A shaking magnet drives the leg of a miniature robot through a folded strip: a 0.05 mm film between two layers of stiff faces. This face belongs to the end of the strip, which lies on the spring's pad and takes the push from the magnet. There are two layers on each of two sides, so 120 are wanted a year.

Datum: the magnet's axis, x forward, z up.
- Pad underneath: x = ±1.3, z = ±1.6, with a 2.05 mm hole.
- Magnet: 2.0 mm in diameter, passes through pad and strip, and locates the strip within 0.05 mm.
- A cap on the magnet's outer end, 1.5 mm along x and 2.7 mm high, must rest on the strip above and below the magnet.
- The next link folds off square at x = 1.2, where the bend starts at 1.125. It reaches from z = −0.75 to 2.1.
- Push: up to 0.1 N, at 180 Hz. The laser holds ±0.1 mm.

The push is small, at most 0.1 N on nearly 4 mm² of bond, so what counts is where the magnet sits. The face is 0.1 mm 7075 aluminium, laser-cut and anodised. Its hole is reamed to 2.05 mm, because the laser's ±0.1 mm can't give the fit.

The rear edge lines up with the pad's, at x = −1.3. The front edge stops at 1.125, where the film starts to bend. That leaves only 0.1 mm of metal in front of the hole. It is the face's weak spot, and the pad behind has to back it.

The lower edge lies at z = −1.35, level with the cap's, and gives the cap a 0.33 mm land. The upper edge rises to 2.1 from the magnet's axis forward, so that the fold is backed up to the next link's top. Behind the axis it slopes down to 1.35.

The part in FreeCAD (millimetres):

```python
"""Seat face."""

import FreeCAD as App
import Part
from FreeCAD import Vector

FACE = 0.1
PAD_LENGTH = 2.6
MAGNET_X = 10.9
MAGNET_D = 2.0
MAGNET_SEAT = MAGNET_D + 0.05  # reamed, with the glue line
HIP_X, LEVER = 13.8, 1.7
COUPLER_TOP = 2.1
FOLD_R = 0.075  # to the middle of the film
SEAT_HEIGHT = 2.7  # the end of the strip that lies on the beam's pad
RETURN_X = HIP_X - LEVER


def seat_outline():
    """The end of the linkage, which the magnet locates on the beam's pad.

    X runs forward from the robot's rear plate, so the magnet's axis is at (MAGNET_X, 0); Y is the brief's z.
    """
    rear, fold, half = MAGNET_X - PAD_LENGTH / 2, RETURN_X - FOLD_R, SEAT_HEIGHT / 2
    seat = Part.makePolygon([
        Vector(rear, -half, 0),
        Vector(fold, -half, 0),
        Vector(fold, COUPLER_TOP, 0),
        Vector(MAGNET_X, COUPLER_TOP, 0),
        Vector(rear, half, 0),
        Vector(rear, -half, 0),
    ])
    magnet = Part.Wire(Part.makeCircle(MAGNET_SEAT / 2, Vector(MAGNET_X, 0, 0)))
    return Part.Face([seat, magnet], "Part::FaceMakerBullseye")


outline = seat_outline()

result = outline.extrude(Vector(0, 0, FACE))
Part.show(result)
```
